This gear takes the drive of a small toy gearbox to its output shaft, and lets the shaft slip before anything breaks. Heights are from the gearbox floor.

- Bearing: a 4.7 mm hole from 1.8 mm down to -1.5, closed below.
- Pinion: PA6, 12 teeth, module 0.5, 20°, profile shift +0.3, on a parallel axis 12 mm away. The ratio is 3:1. A wheel on the pinion passes overhead from 7.8 mm up. The worm that drives this wheel also reaches over the gear, from 6.0 mm up and to within 5.9 mm of the gear's axis.
- Output shaft: acetal, on the gear's own axis. Its lower end is a tube of 8.4 mm that stops at 2.8 mm and is slit into four springy fingers. Each has a pointed 90° rib reaching a radius of 4.85 mm. Inside, the tube is at least 6.1 mm wide up to 15 mm, then a 3.55 mm blind bore runs to 17.3.

The shaft has no other lower bearing. It should slip at about 90 mN·m, and otherwise turns at 50 rpm. Quantity: 50,000 a year.

Three jobs meet here: gear, clutch and lower bearing for the shaft. Moulded in acetal, one part does all three and runs dry.

The 36 teeth carry a shift of -0.3 to match the pinion at 12 mm. Their face is 3.8 mm, so the gear ends at 5.6, which is 0.4 mm below the worm and well below the passing wheel.

Inside the teeth is a cup with 24 flutes, a number that four divides, so all four ribs drop in together. The flutes' floors lie at a radius of 4.75 mm and their crests at 4.4. The ribs are thus always pressed in by 0.1 mm and must spring 0.45 mm to slip.

A pin rises from the cup to 17 mm and enters the shaft's blind bore with about 0.1 mm of play, which keeps the shaft upright. Below, a 4.5 mm journal runs in the floor. A ring groove from below and a hole in the journal keep the walls even, so that the teeth mould round.

The part in FreeCAD (millimetres):

```python
"""Output gear. A fluted cup for the clutch, with a journal below and a pin that keeps it in line with the output shaft."""

from math import acos, cos, degrees, pi, radians, sin, sqrt, tan
import FreeCAD as App
import Part
from FreeCAD import Vector

WALL = 1.5
RIB = 1.2
DRAFT = 1
LEAD_IN = 0.3
MODULE, PRESSURE_ANGLE, BACKLASH, SHIFT = 0.5, 20, 0.1, 0.3
OUTPUT_TEETH = 36
PINION_Z = 1.8
OUTPUT_Z = PINION_Z
OUTPUT_FACE = 3.8
OUTPUT_FLOOR = 2.8
LOWER_JOURNAL = 4.5
CENTRE_PIN_D = 3.4
CENTRE_PIN_TOP = 17
FLUTES = 24
FLUTE_D = 8.8
FLUTE_DEPTH = 0.35


def polar(radius, angle, z):
    return Vector(radius * cos(radians(angle)), radius * sin(radians(angle)), z)


def turned(profile):
    """A profile of (radius, height) revolved about the z axis."""
    points = [Vector(r, 0, z) for r, z in profile]
    face = Part.Face(Part.makePolygon(points + points[:1]))
    return face.revolve(Vector(0, 0, 0), Vector(0, 0, 1), 360)


def post(d, z0, z1, draft=0, lead=0):
    """A round post from z0 to z1, narrowing by the draft, with a lead-in at its tip."""
    tip, way = d / 2 - abs(z1 - z0) * tan(radians(draft)), 1 if z1 > z0 else -1
    end = [(tip, z1 - way * lead), (tip - lead, z1)] if lead else [(tip, z1)]
    return turned([(0, z0), (d / 2, z0), *end, (0, z1)])


def bore(d, z0, z1, draft=0, lead=0):
    """A hole from its mouth at z0 to z1, with a lead-in at the mouth."""
    tip, way = d / 2 - abs(z1 - z0) * tan(radians(draft)), 1 if z1 > z0 else -1
    mouth = [(d / 2 + lead, z0), (d / 2, z0 + way * lead)] if lead else [(d / 2, z0)]
    return turned([(0, z0), *mouth, (tip, z1), (0, z1)])


def gear_outline(teeth, z, shift=0):
    """Involute teeth at height z; the first points along x."""
    pitch = MODULE * teeth / 2
    base, root, tip = pitch * cos(radians(PRESSURE_ANGLE)), pitch - MODULE * (1.25 - shift), pitch + MODULE * (1 + shift)
    involute = lambda r: sqrt(r * r / base**2 - 1) - acos(base / r)
    half = (MODULE * (pi / 2 + 2 * shift * tan(radians(PRESSURE_ANGLE))) - BACKLASH / 2) / (2 * pitch) + involute(pitch)
    start = max(base, root)
    flank = [(r, degrees(half - involute(r))) for r in (start + (tip - start) * (k / 4) ** 1.5 for k in range(5))]
    edges = []
    for k in range(teeth):
        a, b = 360 * k / teeth, 360 * (k + 1) / teeth
        rising, falling = Part.BSplineCurve(), Part.BSplineCurve()
        rising.interpolate([polar(r, a - t, z) for r, t in flank])
        falling.interpolate([polar(r, a + t, z) for r, t in flank[::-1]])
        land = Part.LineSegment(polar(tip, a - flank[-1][1], z), polar(tip, a + flank[-1][1], z))
        gap = [polar(root, a + flank[0][1], z), polar(root, b - flank[0][1], z)]
        if start > root:
            gap = [polar(start, a + flank[0][1], z), *gap, polar(start, b - flank[0][1], z)]
        edges += [rising.toShape(), land.toShape(), falling.toShape(), *Part.makePolygon(gap).Edges]
    return Part.Face(Part.Wire(edges))


top, crest, half = OUTPUT_Z + OUTPUT_FACE, FLUTE_D / 2, degrees(2 * FLUTE_DEPTH / FLUTE_D)
flutes = [polar(r, 45 + 360 * k / FLUTES + a, OUTPUT_FLOOR) for k in range(FLUTES) for r, a in ((crest, -half), (crest + FLUTE_DEPTH, 0), (crest, half))]

gear = gear_outline(OUTPUT_TEETH, OUTPUT_Z, -SHIFT).extrude(Vector(0, 0, OUTPUT_FACE))
gear = gear.cut(Part.Face(Part.makePolygon(flutes + flutes[:1])).extrude(Vector(0, 0, top - OUTPUT_FLOOR)))
gear = gear.cut(bore(FLUTE_D - 0.1, top, top - 1, lead=0.5))
gear = gear.cut(turned([(crest + 1.45, OUTPUT_Z), (crest + 1.5, top - RIB), (crest + 2.5, top - RIB), (crest + 2.55, OUTPUT_Z)]))
gear = gear.fuse(post(LOWER_JOURNAL, OUTPUT_Z, 0.3 - WALL, lead=LEAD_IN))
gear = gear.fuse(post(CENTRE_PIN_D + 0.25, OUTPUT_FLOOR, CENTRE_PIN_TOP, 0.5, lead=LEAD_IN)).removeSplitter()
gear = gear.cut(bore(1.8, 0.3 - WALL, OUTPUT_Z, DRAFT))

result = gear
Part.show(result)
```
